Closing the underside of a small air pump, this part connects its two flap valves to hoses of 2.5 mm bore and 3.5 mm outside. The datum is its upper face at the pump's centre. That face clamps a rubber flap sheet and a plate of 17 x 21 mm, with four 1.6 mm screws at (±6.4, ±8.3). The inlet flap seats on this part at (2.5, 2). The outlet flap, at x -2.5, opens down into it by about 0.6 mm; it needs free room 3.8 mm wide from y 0.3 to 5.1, and its air leaves at y 4.2. Both hoses go off toward +y. A foam cushion supports the part from below, with a gap 8.8 mm wide from the centre toward +y, and the housing's floor is 4.6 mm down. Air is at up to 30 kPa either way, and 10,000 are needed a year.

There is only 4.6 mm of height, so the air has to turn through a right angle inside a thin plate. Acetal moulds to a flat seat and is tough enough for slender barbs.

The plate is 17 x 21 x 2.8 mm. Two pipes, 3.4 mm across, lie in it with their axes 2.2 mm down, and bulge 1.1 mm below it. Together they are 8.4 mm wide and fit the cushion's gap. Being parallel, their bores are formed by a single slide; they widen from 1.1 mm inside to nearly 1.4 mm at the mouth, for draft.

Short ports, about 1.5 mm across, lead down to them. The inlet's opens flush in the face as the flap's seat. The outlet flap has a pocket 0.7 mm deep, with the port beyond the flap's tip. The barbs stand 5 mm out, 3.0 mm across with 3.3 mm crests, and 5 mm apart, which leaves about 0.9 mm between the hoses where the crests stretch them.

The part in OpenSCAD (millimetres):

```openscad
// Port head. z = 0 is the face on the flap sheet

$fn = 96;
eps = 0.01;

PLAY = 0.1;
RIB_DRAFT = 0.6;
BARB_D = 3;
CREST_D = 3.3;
BARB_L = 5;
BARB_BORE = 1.4;
PUMP_W = 17;
PUMP_L = 21;
PUMP_SCREWS = [for (x = [-6.4, 6.4], y = [-8.3, 8.3]) [x, y]];
HEAD_T = 2.8;
// the flaps ring at twice the stroke rate or more
FLAP_X = 2.5;
FLAP_Y = 2;
FLAP_W = 2.6;
FLAP_L = 3;
FLAP_SLOT = 0.6;
FLAP_LIFT = 0.7;
EXIT_Y = 4.2;
WINDOW_L = 4.8;
PIPE_Z = -2.2;
PIPE_D = 3.4;
FLAP_ROOT = FLAP_Y + FLAP_W / 2 - FLAP_L;
WINDOW_W = FLAP_W + 2 * FLAP_SLOT;
SHEET_Y = FLAP_ROOT + WINDOW_L / 2;
HEAD_PORTS = [[FLAP_X, FLAP_Y], [-FLAP_X, EXIT_Y]];  // inlet seat, and the way out from the outlet flap
ALONG_Y = [-90, 0, 0];

// A solid of revolution about z, from [diameter, z].
module turned(points) {
    rotate_extrude()
        polygon([for (p = points) [p[0] / 2, p[1]]]);
}

// A core pin of diameter d at z1, with draft toward z0, where it runs on by eps.
module post(d, z0, z1) {
    d0 = d + 2 * abs(z1 - z0) * tan(RIB_DRAFT);
    z_open = z0 + sign(z0 - z1) * eps;
    turned([[0, z_open], [d0, z_open], [d0, z0], [d, z1], [0, z1]]);
}

// A hose barb along z, from 0 to end.
module barb(end) {
    turned([
        [0, 0], [BARB_D, 0], [BARB_D, end - 2], [CREST_D, end - 1.8],
        [BARB_D, end - 0.5], [BARB_D - 0.4, end], [0, end]
    ]);
}

module barb_bore(end) {
    post(BARB_BORE - 0.3, end, 0);
}

module rounded_rectangle(w, l, r) {
    offset(r = r)
        square([w - 2 * r, l - 2 * r], center = true);
}

module pump_outline() {
    difference() {
        rounded_rectangle(PUMP_W, PUMP_L, 1);
        for (p = PUMP_SCREWS)
            translate(p)
                circle(0.9);
    }
}

// Room for a flap to lift, and for the air to pass its tip.
module flap_pocket(x, depth) {
    translate([x, SHEET_Y, -depth])
        linear_extrude(depth + eps)
            rounded_rectangle(WINDOW_W, WINDOW_L, 0.5);
}

// From a flap down to its pipe.
module port() {
    post(BARB_BORE + PLAY, 0, PIPE_Z - BARB_BORE / 2 - PLAY / 2);
}

module head() {
    difference() {
        union() {
            translate([0, 0, -HEAD_T])
                linear_extrude(HEAD_T)
                    pump_outline();
            for (p = HEAD_PORTS)
                translate([p[0], p[1], PIPE_Z])
                    rotate(ALONG_Y) {
                        pipe_end = PUMP_L / 2 - p[1];
                        turned([
                            [0, -2], [PIPE_D - 0.3, -1.9], [PIPE_D, -1.7],
                            [PIPE_D, pipe_end], [0, pipe_end]
                        ]);
                        barb(pipe_end + BARB_L);
                    }
        }
        for (p = HEAD_PORTS)
            translate([p[0], p[1], PIPE_Z])
                rotate(ALONG_Y)
                    barb_bore(PUMP_L / 2 - p[1] + BARB_L);
        flap_pocket(-FLAP_X, FLAP_LIFT);
        for (p = HEAD_PORTS)
            translate(p)
                port();
    }
}

head();
```
